Four bronze strips of a toaster's two-pole mains switch must stand at exact places on a circuit board. Measure from the middle between the poles and from the board's top. Two strips of 6 × 0.3 mm stand 5 mm either side, and two of 6 × 0.5 mm stand 10.7 mm either side. All narrow to pins 3 mm wide, which pass through slots in the board and are soldered. A wedge from above spreads the inner pair on to the outer pair, which then press with about 1 N each, 33 mm up. The solder must not carry these forces. The switch carries 6.5 A at 230 V. Screw heads begin 17 mm from the middle, and wires are soldered 9.5 mm to one side of the strips. 200,000 a year.

The strips' spacing sets the switch's open gap, so I mould the block round all four at once instead of pushing them into slots. The tool then fixes the spacing, and no strip can work loose. Glass-filled, flame-retardant PBT stands soldering heat and insulates mains.

The block is 26.4 mm long, 9 mm wide and 4 mm high, which leaves 2.2 mm of plastic outside the outer strips and 1.5 mm beside their edges. It clears the screw heads and the soldered wires.

Each outer strip brings about 1 N × 29 mm = 29 N·mm into the block. Over the 3 mm that its full width is embedded, the plastic sees some 3 MPa. The two poles push in opposite directions, so the forces cancel inside the block and the solder only conducts.

The strips narrow to their pins 1 mm above the board. These shoulders rest on plastic when the wedge drags the strips down.

CAD program (CadQuery, mm):

```python
"""Contact block. Sets the strips' places and takes their spring forces, so that the solder only conducts.
Y points up from the board's top, and the strips' width lies along z."""

import cadquery as cq

LEAF_W = 6
LEAF_T = 0.3
LEAF_Y = 5
LEAF_PIN = 3
CONTACT_Y = 10.7
CONTACT_T = 0.5
BLOCK_H = 4
SIDES = (-1, 1)


def strip_slots(y, t):
    """Room for a pair of strips of thickness t, with their narrower pins to solder."""
    strips = (
        cq.Workplane("XY")
        .pushPoints([(s * y, 1) for s in SIDES])
        .box(t, BLOCK_H, LEAF_W, centered=(True, False, True))
    )
    pins = (
        cq.Workplane("XY")
        .pushPoints([(s * y, -1) for s in SIDES])
        .box(t, 2.5, LEAF_PIN, centered=(True, False, True))
    )
    return strips.union(pins)


profile = cq.Sketch().rect(2 * (CONTACT_Y + 2.5), BLOCK_H).vertices().fillet(0.5).reset()

block = (
    cq.Workplane("XY", origin=(0, BLOCK_H / 2, 0))
    .placeSketch(profile)
    .extrude(LEAF_W / 2 + 1.5, both=True, taper=0.6)
    .cut(strip_slots(LEAF_Y, LEAF_T))
    .cut(strip_slots(CONTACT_Y, CONTACT_T))
)

result = block
```
